A ring keeps ropes, hands and rocks off a small underwater thruster's propeller. Positions run aft from a step on the thruster's round body, along its axis.

- Body: 74 mm across ahead of the step, 66 mm from 0 to 16, where it ends.
- Three M4 countersunk screws at 8 mm, at 15°, 135° and 255° from the top.
- Propeller: sweeps 152 mm, its blades between 39 and 51 mm; its hub is 65 mm across from 17.5 mm aft.
- The vehicle's tail passes 113 mm from the axis.
- Water must reach the propeller freely from ahead.
- A knock on deck puts 150 N sideways on the ring, at worst on its rear edge.
- On deck the vehicle, 43 kg, stands on the rings of its two lower thrusters and on a pin farther forward.
- Sea water, sunlight; 180 a year.

At 180 a year a simple two-part mould pays, and glass-filled PA6 takes knocks in thin sections. The tool opens along the axis and parts at the arms' rear edges, so every wall drafts 1° from there. The three screw holes lie across that direction, so they are drilled and countersunk after moulding.

The ring is 182 mm outside, 156 inside and 34 long. That leaves about 2 mm round the blade tips. It is hollow from behind, with walls of 2.7 to 3.4 mm that cool evenly where a solid ring would sink.

Four arms slope back from a collar on the 66 mm seat. They are 4 mm thick at the rear and thinner ahead, so they block little water. But they leave gaps of 41 mm between collar and ring, and the rear is open, so the ring keeps hands and ropes off from the side only. No cure lies within the brief. To stop fingers, slots must be 6 mm wide or less, which takes five hoops, 2 mm thick, across the arms. They would cover 3600 of the inlet's 14800 mm², or 24%, where the arms cover 4%, and water must come in freely. The rear has to let the propeller in after the ring, so a grille there would be a new piece, fitted last. The lead engineer must choose: accept a ring that guards from the side only, or give up thrust for a grille at each end. Before hands go near, the pilot must stop the thrusters and the vehicle's enable plug, which cuts all power, must come out; each ring says so in light letters 6 mm high, laser-marked across the top of its outside, where the deck doesn't rub them. The PA6 is therefore a black grade made for laser marking. Neither helps against ropes at sea: the pilot must keep clear of them, and stop the thrusters when one comes close. A 150 N knock at the rear edge, 48 mm from the screws, gives 7.2 N m. If two arms took it all at their roots, each would see 3.6 N m / 75 mm³ = 48 MPa, about half of what the wet material bears. That remains to be tested. Standing on deck asks less: even half the 43 kg on one ring, 211 N at most 28 mm from the screws, gives 5.9 N m.

CAD program (CadQuery, mm):

```python
"""Guard, drawn about the y axis, which points aft. The body's step is at y = 100; angles run from the top, +z, toward port, +x."""

import math
import cadquery as cq

CLEAR = {3: 3.4, 4: 4.5, 5: 5.5, 6: 6.6}
FLAT_HEAD = {3: 6.72, 4: 8.96, 5: 11.2}


def radial(angle, y, r):
    """A place round the y axis, its z pointing outward."""
    a = math.radians(angle)
    return cq.Plane(origin=(r * math.sin(a), y, r * math.cos(a)), xDir=(math.cos(a), 0, -math.sin(a)), normal=(math.sin(a), 0, math.cos(a)))


def evenly(count, first=0):
    return [first + 360 * k / count for k in range(count)]


POD_R = 37
POD_STEP = 100
POD_STEP_R = 33
POD_END = 116
GUARD_R, GUARD_BORE_R, GUARD_FROM, GUARD_TO, GUARD_WALL, ARM_T = 91, 78, 122, 156, 3.4, 4
GUARD_PARTING, GUARD_SLOPE = GUARD_FROM + 14, math.tan(math.radians(1))
GUARD_SCREWS = [radial(a, (POD_STEP + POD_END) / 2, POD_R) for a in evenly(3, 15)]
ARM_BACK = [(POD_R, POD_END), (GUARD_BORE_R - 6, GUARD_PARTING)]


def guard_moulding():
    """A ring, hollow from behind, on four arms; every wall drafts away from the arms' rear edges."""
    nose_y = GUARD_FROM + (GUARD_R - GUARD_BORE_R) / 2
    front, rear, hub = (GUARD_SLOPE * length for length in (GUARD_PARTING - nose_y, GUARD_TO - GUARD_PARTING, POD_END - POD_STEP))
    middle, nose_r = (GUARD_R + GUARD_BORE_R) / 2, (GUARD_R - GUARD_BORE_R) / 2 - front
    mouth_r = (GUARD_R - GUARD_BORE_R) / 2 - GUARD_WALL + rear
    root_r = mouth_r - GUARD_SLOPE * (GUARD_TO - nose_y)

    half = [(ARM_T / 2 - GUARD_SLOPE * (GUARD_PARTING - POD_STEP), POD_STEP), (ARM_T / 2, GUARD_PARTING)]
    bar = cq.Workplane("XY").polyline([*half, *((-x, y) for x, y in half[::-1])]).close().extrude(GUARD_R, both=True)
    arm_room = (
        cq.Workplane("XY")
        .polyline([(POD_R - 2, POD_STEP + 1), (GUARD_BORE_R + 2, nose_y - 2), (GUARD_BORE_R + 2, GUARD_PARTING), *ARM_BACK[::-1], (POD_R - 2, POD_END)])
        .close()
        .revolve(360, (0, 0, 0), (0, 1, 0))
    )
    arms = bar.union(bar.rotate((0, 0, 0), (0, 1, 0), 90)).intersect(arm_room)

    ring = (
        cq.Workplane("XY")
        .moveTo(GUARD_BORE_R, GUARD_PARTING)
        .lineTo(middle - nose_r, nose_y)
        .threePointArc((middle, nose_y - nose_r), (middle + nose_r, nose_y))
        .lineTo(GUARD_R, GUARD_PARTING)
        .lineTo(GUARD_R - rear, GUARD_TO)
        .lineTo(middle + mouth_r, GUARD_TO)
        .lineTo(middle + root_r, nose_y)
        .threePointArc((middle, nose_y - root_r), (middle - root_r, nose_y))
        .lineTo(middle - mouth_r, GUARD_TO)
        .lineTo(GUARD_BORE_R + rear, GUARD_TO)
        .close()
        .revolve(360, (0, 0, 0), (0, 1, 0))
    )
    collar = (
        cq.Workplane("XY")
        .polyline([(POD_STEP_R + 0.1 + hub, POD_STEP), (POD_R - hub, POD_STEP), (POD_R, POD_END), (POD_STEP_R + 0.1, POD_END)])
        .close()
        .revolve(360, (0, 0, 0), (0, 1, 0))
    )
    return arms.union(ring).union(collar)


guard = guard_moulding()
for place in GUARD_SCREWS:
    guard = (
        guard.copyWorkplane(cq.Workplane(place))
        .pushPoints([(0, 0)])
        .cskHole(CLEAR[4], FLAT_HEAD[4], 90, depth=POD_R - POD_STEP_R + 1)
    )

# The warning to pull the enable plug is laser-marked on the ring's outside, across the top, behind GUARD_PARTING
result = guard
```
